The outlet end of a 40 mm fan module needs a guard that also carries the fan's four rubber mounts. Datum: the fan's end face and axis, y up.

- Mounts: on a 32 square, with 3.2 necks standing 2.6 off the face; squeeze them by 0.4 and let them sway.
- Carrier: a trough with its floor at y -20.5 and walls at x ±20.7, opening by 0.6° upward. End lips cover x beyond ±18.7, from y -13.9 to 11.3 (7.0 at +x); their inner face is 2.0 off the fan at the floor and leans out by 0.6°. Wall windows lie at y -12.9 to -8.2, 0.3 to 2.0 off the face.
- It bears on the floor only within x ±14, since the floor is a spring.
- It stands on the bay's floor at y 20.4.
- Six 0.9 leads leave at y 7.2 to 11.8, outside radius 20.7 on the +x side.

Keep 70% of the 38 mm duct open and stay within 8 mm of the fan. Thumb load 50 N; V0; 300,000 a year.

It drops into the trough behind the lips and snaps into the wall windows, so it needs no screws. PC-ABS V0, injection moulded, allows the catches and the mount pockets in one piece.

The plate is 2.5 thick and starts 0.7 off the fan. Its pockets are 1.5 deep, so the mounts' seats lie at 2.2 and squeeze the 2.6 necks by 0.4. Only the last 0.4 of each pocket grips the neck; the rest is 4.6 wide and lets it sway.

The sides are rebated to about 1.5 to pass behind the lips, and lean with them, so all four mounts are squeezed alike. The bottom edge touches the floor only in the middle; the corners stand 1.2 higher. Two feet at the top reach y 20.4.

Over the duct rises a dome with a ring on four spokes, 1.8 wide. About 930 mm² of the duct's 1,134 stays open, 82%. The dome ends 7.4 from the fan. A notch in one edge passes the leads.

The part in CadQuery (millimetres):

```python
"""Outlet grille. z = 0 is the plate's inner face, 0.7 off the fan's end face; z points away from the fan."""

from math import hypot, radians, tan
import cadquery as cq

DRAFT = 0.6
SLOPE = tan(radians(DRAFT))
FAN = 40
HOLE_SQUARE = 32
AXIS_Z = 21.7
DUCT_R = 20.7
LEAD_NOTCH = (7.2, 11.8)  # above the axis, in the outlet flange and grille
GRILLE_T = 2.5
GRILLE_TOP = FAN / 2
GRILLE_PLAY = 0.1
FOOT_Y, FOOT_H = 12.4, 0.4  # the corners stand on the bay's floor, and keep the fan off it
HEEL_Y, HEEL_H = 12, 1.2  # the outlet grille bears only on the middle of the carrier's floor, which is the latch's spring
OPENING_R, OPENING_TOP, DOME_R, DOME_H = 18.9, 17, 19.2, 6.7
RING_R, RING_BORE_R, RING_T, SPOKE_W = 9, 7.1, 2, 1.8
UNDER_DOME = [(0, 0), (DOME_R, 0), (RING_R - 0.1, DOME_H - RING_T), (0, DOME_H - RING_T)]
MOUNT_NECK_D = 3.2
MOUNT_POCKET_D, MOUNT_POCKET, MOUNT_SEAT = 4.6, 1.5, 0.4  # only the seat grips the neck; the rest of it is free to shear
WALL = 1.2
ROOM_W = 20.7
LIP_Y = 18.7
LIP_Z = (7.8, 33)
INLET_WINDOW, OUTLET_WINDOW = (10, 30.8), (8.8, 13.5)
CATCH_Y, CATCH_PLAY = 21.6, 0.25


def turned(profile):
    """Revolves the profile (r, z) about z."""
    return cq.Workplane("XZ").polyline(profile).close().revolve(360, (0, 0, 0), (0, 1, 0))


def mount_pocket():
    r, neck, seat = MOUNT_POCKET_D / 2, MOUNT_NECK_D / 2, MOUNT_POCKET - MOUNT_SEAT
    return turned([(0, 0), (r, 0), (r, seat - 0.4), (neck, seat), (neck, MOUNT_POCKET), (0, MOUNT_POCKET)])


def lead_notch():
    return (
        cq.Workplane("XY")
        .center(FAN / 2, sum(LEAD_NOTCH) / 2)
        .rect(10, LEAD_NOTCH[1] - LEAD_NOTCH[0])
        .extrude(DOME_H)
        .cut(cq.Workplane("XY").circle(DUCT_R + 0.02).extrude(DOME_H))
    )


outlet = True

floor, feet = WALL - AXIS_Z, GRILLE_TOP + FOOT_H
corner = floor + HEEL_H * outlet
width = lambda y: ROOM_W - GRILLE_PLAY + SLOPE * (y - floor)
rebate = lambda y: GRILLE_T - WALL + SLOPE * (y - floor)
heel = [(HEEL_Y, floor), (HEEL_Y + 2, corner)] if outlet else []
half = [*heel, (width(corner), corner), (width(feet), feet), (FOOT_Y, feet), (FOOT_Y, GRILLE_TOP)]
low, high = (z - AXIS_Z for z in (OUTLET_WINDOW if outlet else INLET_WINDOW))

grille = (
    cq.Workplane("XY")
    .polyline(half + [(-x, y) for x, y in half[::-1]])
    .close()
    .extrude(GRILLE_T)
    .edges("|Z")
    .filter(lambda e: abs(e.Center().x) > FAN / 2)
    .fillet(0.8)
)

# Raised middle of the top bar
bar = (
    cq.Workplane("YZ")
    .polyline([
        (OPENING_TOP - 3, 1),
        (GRILLE_TOP, 1),
        (GRILLE_TOP, GRILLE_T + 0.3),
        (GRILLE_TOP - 0.8, GRILLE_T + 0.6),
        (OPENING_TOP - 3, GRILLE_T + 0.6),
    ])
    .close()
    .extrude(11, both=True)
)
grille = grille.union(bar)

# Dome, pierced to leave a ring on four spokes
grille = grille.union(turned([(0, 1), (DOME_R, 1), (DOME_R, GRILLE_T), (RING_R - 0.1, DOME_H), (0, DOME_H)]))
grille = grille.cut(turned(UNDER_DOME))
diagonal = cq.Workplane("XY").transformed(rotate=(0, 0, 45))
windows = (
    diagonal.circle(OPENING_R).circle(RING_R).extrude(DOME_H)
    .cut(diagonal.rect(FAN + 10, SPOKE_W).extrude(DOME_H))
    .cut(diagonal.rect(SPOKE_W, FAN + 10).extrude(DOME_H))
    .cut(cq.Workplane("XY").center(0, OPENING_TOP + 5).rect(FAN, 10).extrude(DOME_H))
)
from_axis = lambda e: hypot(e.Center().x, e.Center().y)
windows = windows.edges("|Z").filter(lambda e: from_axis(e) > RING_R + 1).fillet(1.5)
windows = windows.edges("|Z").filter(lambda e: from_axis(e) < RING_R + 1).fillet(0.6)
grille = grille.cut(windows).cut(cq.Workplane("XY").circle(RING_BORE_R).extrude(DOME_H))

pocket = mount_pocket().val()
grille = grille.cut(
    cq.Workplane("XY").rarray(HOLE_SQUARE, HOLE_SQUARE, 2, 2).eachpoint(lambda loc: pocket.moved(loc))
)


# Rebates that lean as the carrier's lips do, so that all mounts are squeezed alike, and their lead-ins
def rebate_room(x, length, y0, y1):
    return (
        cq.Workplane("YZ", origin=(x, 0, 0))
        .polyline([(y0, rebate(y0)), (y1, rebate(y1)), (y1, DOME_H), (y0, DOME_H)])
        .close()
        .extrude(length)
    )


lip_end = LIP_Z[1] + 0.5 + 0.5 * outlet - AXIS_Z
rebates = rebate_room(LIP_Y - 0.05, 5, lip_end - FAN, lip_end).union(rebate_room(LIP_Y - 2, 4, -7, 7))
lead_in = (
    cq.Workplane("YZ", origin=(LIP_Y - 0.05, 0, 0))
    .polyline([(corner, rebate(corner) - 0.5), (corner + 3.6, rebate(corner) + 0.1), (corner, rebate(corner) + 0.1)])
    .close()
    .extrude(5)
)
for tool in (rebates, lead_in):
    grille = grille.cut(tool).cut(tool.mirror("YZ"))

# Catches, with a lead-in on the way into the carrier; thinner, so that they pass its lips
catch = (
    cq.Workplane("XY")
    .polyline([
        (ROOM_W - 0.2, low + 0.5 * outlet),
        (CATCH_Y, low + 2.5),
        (CATCH_Y, high - CATCH_PLAY),
        (ROOM_W - 0.2, high - CATCH_PLAY),
    ])
    .close()
    .extrude(GRILLE_T - WALL - CATCH_PLAY * outlet)
)
grille = grille.union(catch).union(catch.mirror("YZ"))
if outlet:
    grille = grille.cut(lead_notch())

result = grille
```
